The front caster of a toy robot hangs from a ring behind it, and this bracket joins the two. Datum: the swivel axis at the bracket's underside, X rearward, Z up.

- Swivel: a rivet with a 4.2 mm tail through Z = 0, its shoulder bearing from below.
- Ring: a flat seat above the bracket, sloping 25° down to the rear, in a notch 14.3 mm wide. Two 2.9 mm screws enter it at (34.2, −13.7) and (45.1, −18.8) in X and Z.
- The fork turns all round beneath. It sweeps a radius of about 15 mm just under Z = 0, and about 24 mm at Z −13.
- A fixed hood covers the front end: at most 10 mm wide there, and 2 mm thick, as the hood's top disc lies at Z = 2.
- Loads: 70 N downward at the swivel, or sideways at the wheel, 27 mm below.
- Indoor use, partly visible. 20,000 a year.

The hood leaves little height, yet 70 N acts 34 mm from the first screw. That is 2.4 N m on a section of (14 − 3.2) × 2 mm, or about 330 MPa. Ordinary moulded plastics can't carry that, and soft steel strip would be at or past its yield point. I choose C45, 2 mm thick, stamped and bent soft, then hardened and tempered.

The strip runs level for 18 mm, drops at 55°, and then follows the ring's seat at 25°. This path keeps it outside the circle that the fork sweeps. It is 10 mm wide under the hood, and widens to 14 mm after the first bend, where the bending moment grows.

The bends have an inner radius of 4 mm, twice the thickness, so that the strip doesn't crack. The front end is rounded about the 4.3 mm rivet hole. Tumbling takes off the sharp edges, and blackening suits a part that is half hidden indoors.

The part in build123d (millimetres):

```python
"""Caster bracket."""

import math
from build123d import *

hub_z = 98
ring_lean = 25
wheel_r = 20
front_y = -65
front_trail = 6
caster_z = 27  # the front hood is parted here: its crown stays with the bracket, so that the fork turns all round
bracket_t, bracket_bend, bracket_widths, bracket_level, bracket_knee = 2, 4, (10, 14), 18, 55
bracket_seat, bracket_end, bracket_screws = -74.2, -10.5, (6, -6)  # from the ring's hub axis: square to its seat, then forward along it
caster_tail_d = 4.2
LARGE = (2.9, 2.3, 3.2, 5.6, 5.5, 2.41)


def polar(r, degrees):
    return r * math.cos(math.radians(degrees)), r * math.sin(math.radians(degrees))


def slope(degrees):
    return math.tan(math.radians(degrees))


pivot_y = front_y - front_trail
knee_v, knee_w = (Vector(pivot_y + bracket_level, wheel_r + caster_z - hub_z).dot(Vector(*polar(1, angle))) for angle in (90 - ring_lean, 180 - ring_lean))  # the first bend, measured the same way
bracket_drop = (knee_v - bracket_seat + bracket_t) / math.sin(math.radians(bracket_knee - ring_lean))
heel_w = knee_w - polar(bracket_drop, bracket_knee - ring_lean)[0]
bracket_flare = (4, 9)  # from the knee, where it widens

t, r, (narrow, wide) = bracket_t, bracket_bend, bracket_widths
knee, drop, down, up = Vector(bracket_level, 0), Vector(*polar(1, -bracket_knee)), Vector(*polar(1, -ring_lean)), Vector(*polar(1, 90 - ring_lean))
heel = knee + drop * bracket_drop
end = heel + down * (heel_w - bracket_end)
side = [(Vector(-narrow, 0), 0), (knee, r), (heel, r + t), (end, 0), (end + up * t, 0), (heel + (up + down * slope((bracket_knee - ring_lean) / 2)) * t, r),
        (knee + Vector(t * slope(bracket_knee / 2), t), r + t), (Vector(-narrow, t), 0)]
with BuildPart() as bracket:
    with BuildSketch(Plane.XZ) as profile:
        Polygon(*[(p.X, p.Y) for p, _ in side], align=None)
        for p, radius in side:
            if radius:
                fillet(profile.vertices().sort_by_distance(p)[0], radius)
    extrude(amount=wide / 2, both=True)
    with BuildSketch(Plane((knee.X, 0, 0), x_dir=(drop.X, 0, drop.Y), z_dir=(-drop.Y, 0, drop.X))):
        Polygon((-30, narrow / 2), (bracket_flare[0], narrow / 2), (bracket_flare[1], wide / 2), (bracket_flare[1], wide), (-30, wide), align=None)
        mirror(about=Plane.XZ)
    extrude(amount=20, both=True, mode=Mode.SUBTRACT)
    with BuildSketch(Plane.XY):
        Rectangle(2 * narrow, 20, align=(Align.MAX, Align.CENTER))
        Circle(narrow / 2, mode=Mode.SUBTRACT)
        Circle(caster_tail_d / 2 + 0.05)
    extrude(amount=t, mode=Mode.SUBTRACT)
    with BuildSketch(Plane((heel.X, 0, heel.Y), x_dir=(down.X, 0, down.Y), z_dir=(up.X, 0, up.Y))), Locations(*[(heel_w - w, 0) for w in bracket_screws]):
        Circle(LARGE[2] / 2)
    extrude(amount=t, mode=Mode.SUBTRACT)

result = bracket.part
```
